- Cross bar of a gas cutting carriage. It carries one torch slide near each end and is itself moved sideways by hand.
- It runs in a holder 70 mm long and in two slides 44 mm long. All have ways 15.98 mm deep and at least 17.56 mm high.
- Three hand pinions drive along it: 12 teeth, module 1, 20°, with the axis upright, 13.24 mm in front of the way's middle and 6.3 mm from the pitch line.
- The left torch's axis lies 46 mm inside its slide's outer face; the right torch's lies 2 mm outside. The torches must be able to stand 350 mm apart.
- The slides must not run off the ends.
- Load: 1.7 kg per torch set, up to 262 mm beyond the holder.
- Heat, scale and dust.
- 2,000 a year.

One bar serves as beam, guide and rack. I saw it from bright C45, 15.875 × 17.462 mm, which fits the ways with 0.1 mm of play as drawn.

At 432 mm long, with both slides flush at its ends, the torches stand 432 − 46 + 2 = 388 mm apart. The front face is toothed from end to end, so all three pinions use the same teeth and the tool needs no start or stop marks. Left at that, the last gap would leave a fin at the right end (+x), 0.15 mm thick at its tip and 1 mm at its root, which could cut a finger or bend and catch in the slide. So the last 1 mm of the front face there is milled down to the tooth roots, 2.25 mm deep, before plating.

The teeth take 2.25 mm of depth and leave a section 13.6 mm deep and 17.5 mm high. The outer torch bends it with 16.7 N × 262 mm = 4.4 N m. That is 6 MPa and 0.08 mm of sag, well below what shows in a flame cut.

An M6 thread in each end takes a screw and washer to stop the slides. The bar is nickel plated only 5 µm thick, against rust, so the fit stays.

The model, in CadQuery:

```python
"""Rack bar."""

import math
import cadquery as cq


def lean(height, angle=1):
    return height * math.tan(math.radians(angle))


TOOTH_PITCH = math.pi
PRESSURE = 20
BAR_L, BAR_W, BAR_H = 432, 15.875, 17.462
END_CUT = (1, 2.25)  # length and depth, to the tooth roots: takes off the fin that the last gap would leave at the right end
BAR_X = -8
FEED_X = 2.5
THREAD_D, THREAD_PITCH, THREAD_LENGTH = 6, 1, 12.5  # end stops of the slides


def tapped_hole():
    """The tapped hole in the right end, with the drill's point."""
    r, top = (THREAD_D - THREAD_PITCH) / 2, THREAD_D / 2
    depth = THREAD_LENGTH + 2 * THREAD_PITCH
    return (
        cq.Workplane("XY", origin=(BAR_L / 2, 0, 0))
        .polyline([
            (0.5, 0),
            (0.5, top),
            (-THREAD_LENGTH, top),
            (-THREAD_LENGTH, r),
            (-depth, r),
            (-depth - lean(r, 31), 0),
        ])
        .close()
        .revolve(360, (0, 0), (1, 0))
    )


def tooth_gap(backlash):
    """A rack's gap as (along, above the pitch line)."""
    half = (TOOTH_PITCH / 2 + backlash) / 2
    return [(s * (half + lean(h, PRESSURE)), h) for s, h in ((-1, -1.25), (1, -1.25), (1, 1.2), (-1, 1.2))]


def rack_gaps(places):
    """Gaps along x, which is the pitch line; the teeth point along y."""
    gap = tooth_gap(0)
    return cq.Sketch().push([(u, 0) for u in places]).polygon(gap + gap[:1])


def bar_gaps():
    places = (FEED_X - BAR_X + k * TOOTH_PITCH for k in range(-80, 80))
    return [x for x in places if abs(x) < BAR_L / 2 + 1]


gaps = (
    cq.Workplane(cq.Plane((0, 1 - BAR_W / 2, BAR_H / 2), (1, 0, 0), (0, 0, -1)))
    .placeSketch(rack_gaps(bar_gaps()))
    .extrude(BAR_H)
)
end_cut = cq.Workplane("XY").box(2 * END_CUT[0], 2 * END_CUT[1], BAR_H).translate((BAR_L / 2, -BAR_W / 2, 0))
hole = tapped_hole()

result = (
    cq.Workplane("XY")
    .box(BAR_L, BAR_W, BAR_H)
    .cut(gaps)
    .cut(end_cut)
    .cut(hole)
    .cut(hole.mirror("YZ"))
)
```
